- Two of these hold a rubber whip antenna along the outside of a buoy's hood.
- Antenna: 13 mm in diameter where it is held, 21 g with its plug, pushed in lengthwise from above. Its axis runs 15 mm off the skin.
- Skin: 3 mm plastic, practically flat over this width. One 2.9 x 9.5 mm tapping screw comes through it from inside, square to the skin and under the antenna's axis, with a 0.5 mm washer.
- Water must not pass along the screw into the hood.
- Sun, spray and the odd knock from a hand or a rope.
- 100 a year.

The antenna slides in from its end, so the clip can be a closed ring, which a knock can't spring open. The ring's bore is 12.5 mm, 0.5 mm under the antenna, so it grips the rubber sheath without a screw. Its wall is 1.65 mm and its length 7 mm.

A foot 9 mm wide sets the axis 15 mm off the skin. The screw has about 6 mm left after skin and washer. Its 2.3 mm pilot hole is 7.5 mm deep and ends blind, 1.25 mm short of the ring's bore, so water has no path through the clip and the tip can't touch the antenna. Water could still creep under the foot to the screw's hole in the skin, so the foot is bedded in polyurethane sealant when the screw is driven.

It is printed in ASA for the sun, solid and lying on its side. The layers then run round the ring, and a pull on the antenna doesn't peel them apart.

The model, in CadQuery:

```python
"""Antenna clip."""

import cadquery as cq

PILOT_D = 2.3
ANTENNA_OUT = 15
ANTENNA_D = 13
ANTENNA_CLIP_W = 7
ANTENNA_CLIP_WALL = 1.4

antenna = cq.Workplane("XZ", origin=(0, 0, ANTENNA_OUT))
bore = antenna.circle(ANTENNA_D / 2 - 0.25).extrude(ANTENNA_CLIP_W / 2, both=True)  # grips the rubber sheath
pilot = cq.Workplane("XY").circle(PILOT_D / 2).extrude(ANTENNA_OUT / 2)  # blind

clip = (
    antenna.circle(ANTENNA_D / 2 + ANTENNA_CLIP_WALL)
    .extrude(ANTENNA_CLIP_W / 2, both=True)
    .union(cq.Workplane("XY").box(9, ANTENNA_CLIP_W, ANTENNA_OUT, centered=(True, True, False)))
    .cut(bore)
    .cut(pilot)
)

result = clip
```
